This plug closes a valve pocket in the front of a brass pump head and holds the valve down. Mechanics take it out with hand tools. It goes in with thread-locking compound and is tightened to 100 N m.

Depths from the head's face: O-ring gland 25.2 mm across to 2.8 mm; then M24 x 1.5 thread to 14.5 mm; then a 22.5 mm bore. The valve's plastic cage has ribs just inside a 15 mm circle. They must be pressed down to a depth of 15.5 mm and no further. The O-ring is 22 x 2.

Pressure swings from nothing to 170 bar at every stroke and reaches 255 bar at proof. The water is at 85 °C with detergent in it, and the outside is splashed. Three pockets stand side by side, 35 mm apart. Yearly number: 15,000.

Pressure acts over the whole gland: 17 MPa x 499 mm² = 8.5 kN outward at each stroke. Brass CW617N, forged, turned and nickel-plated, suits both the water and the head it screws into. The thread runs to 12 mm. About 8 mm of it is full. Counting half of that cylinder as metal, the pressure alone shears it with 8.5 kN / (0.5 x π x 22.5 x 8 mm) = 30 MPa. Tightening loads it more: 100 N m / (0.2 x 24 mm) = 21 kN, or 74 MPa. That is above the 12.7 kN of proof pressure, so the flange stays on its seat. Even the two added together, 34 kN, give 120 MPa, and forged CW617N breaks in shear at about 200 MPa.

The flange seats on the head's face, and that fixes the depth of the nose at 15.5 mm. However hard the plug is tightened, the cage is pressed no further. The nose is 15 mm across, to cover the ribs.

The 22 mm neck under the flange leaves 1.6 mm for the 2 mm O-ring, a squeeze of 20%.

The flange is 34 mm wide, 1 mm short of its neighbour. Above it is a 27 mm hexagon, 11 mm high over all, with a dished top.

CAD program (CadQuery, mm):

```python
"""Inlet valve plug."""

import math
import cadquery as cq

M24F = (24, 1.5, 22.5)
IN_POCKET = (M24F, 14.5, 31, 22)
GLAND_L = 2.8
VALVE_H = 15.5
IN_HEAD = (27, 11, 34, 1.8)
FLANGE_T = 2.5
IN_THREAD_L = 12
NOSE_D = 15


def profile(*points):
    """A half section through (radius, height) points."""
    return cq.Workplane("XZ").polyline(points).close()


def plug_head(flats, height, flange, dish):
    """A forged head: flange, hexagon with chamfered corners, and a dished top with a raised middle."""
    hexagon = cq.Workplane("XY").polygon(6, (flats + 0.2) / math.cos(math.pi / 6)).extrude(height, taper=1.2)
    envelope = profile(
        (0, 0), (flats, 0), (flats, height - flats / 4), (flats / 2 - 0.5, height), (0.41 * flats, height), (0.41 * flats - dish, height - dish),
        (0.2 * flats, height - dish), (0.18 * flats, height - dish + 0.4), (0, height - dish + 0.4),
    ).revolve(360, (0, 0), (0, 1))

    # The flange's upper corner is rounded between its side and its sloping top
    radius = 0.8
    corner = cq.Vector(flange / 2 - 0.1, FLANGE_T)
    side = (cq.Vector(flange / 2, 0) - corner).normalized()
    top = (cq.Vector(flats / 2 - 1, FLANGE_T + 0.8) - corner).normalized()
    setback = radius / math.tan(side.getAngle(top) / 2)
    arc_start = corner + side * setback
    arc_end = corner + top * setback
    collar = (
        cq.Workplane("XZ")
        .moveTo(0, 0)
        .lineTo(flange / 2, 0)
        .lineTo(arc_start.x, arc_start.y)
        .tangentArcPoint((arc_end.x, arc_end.y), relative=False)
        .lineTo(flats / 2 - 1, FLANGE_T + 0.8)
        .lineTo(0, FLANGE_T + 0.8)
        .close()
        .revolve(360, (0, 0), (0, 1))
    )
    return hexagon.intersect(envelope).union(collar)


def plug_shank(pocket, length):
    """Neck for the O-ring, thread, and the nose that presses the valve home: (radius, z)."""
    (d, pitch, _), _, floor, neck = pocket
    return [(neck / 2, 0), (neck / 2, -GLAND_L), (d / 2, -GLAND_L), (d / 2, 0.8 * pitch - length), (d / 2 - 0.8 * pitch, -length), (NOSE_D / 2, -length), (NOSE_D / 2, VALVE_H - floor)]


shank = plug_shank(IN_POCKET, IN_THREAD_L)
plug = plug_head(*IN_HEAD).union(
    profile((0, 0), *shank, (0, shank[-1][1])).revolve(360, (0, 0), (0, 1))
)

result = plug
```
